- The fixed far side of a motor brake: the friction disc is pressed on it by 138 N and must not turn.
- It sits on three posts, 6.4 mm high from the magnet's face, on a 45 mm circle at 30°, 150° and 270°. An M3 screw runs down through each.
- The disc's lining bears on it from 30 to 39 mm diameter. Its share of the torque is 0.95 N m.
- A splined hub, 17.6 mm across, turns in the middle and passes right through.
- Behind it, a resolver case of 37 mm diameter begins 10.5 mm from the magnet's face.
- Four leads, each 0.9 mm thick, run past at 90°, 25.5 mm from the axis.
- The brake opens by only 0.2 mm, so bending counts. The housing around it is 54 mm or more inside.
- Yearly need: 400.

Stiffness decides, more than strength. I treat the ring as three simple beams between the posts, 39 mm long, each with a third of the load, 46 N. At 2.8 mm thick a beam bends about 0.01 mm, a twentieth of the brake's opening. Stress is highest at the lead notch, where 12 mm of width is left: 450 N mm / 15.7 mm³ = 29 MPa. Plain S235 is ample.

It is a flat piece, so it is laser-cut from 3 mm sheet and ground on both sides for the lining. At 2.8 mm it ends 9.2 mm from the magnet's face, 1.3 mm short of the resolver.

The outside is 52 mm. The bore is 23 mm, which leaves the hub 2.7 mm all round and stays well inside the lining's 30 mm. Three 3.4 mm holes take the screws, and a round notch of 2 mm radius passes the leads.

The model, in CadQuery:

```python
"""Brake plate. z = 0 is the face that sits on the posts and takes the lining, 6.4 mm from the magnet's face; z points away from the magnet."""

from math import cos, radians, sin
import cadquery as cq

CLEAR = {2.5: 2.9, 3: 3.4, 4: 4.5}
BRAKE_D = 52
BRAKE_CIRCLE = 45
LEAD_SLOT = 4
BRAKE_PLATE_T = 2.8
BRAKE_PLATE_BORE = 23


def polar(radius, angle):
    return radius * cos(radians(angle)), radius * sin(radians(angle))


def ring(radius, count, start=0):
    return [polar(radius, start + 360 * k / count) for k in range(count)]


BRAKE_SPOTS = ring(BRAKE_CIRCLE / 2, 3, 30)
WIRE_NOTCH_R = BRAKE_D / 2 - 0.5

# a notch for the leads, and three round screw holes
notch = cq.Workplane("XY").center(0, WIRE_NOTCH_R).circle(LEAD_SLOT / 2).extrude(BRAKE_PLATE_T)

result = (
    cq.Workplane("XY")
    .circle(BRAKE_D / 2)
    .circle(BRAKE_PLATE_BORE / 2)
    .extrude(BRAKE_PLATE_T)
    .cut(notch)
    .cut(cq.Workplane("XY").pushPoints(BRAKE_SPOTS).circle(CLEAR[3] / 2).extrude(BRAKE_PLATE_T))
)
```
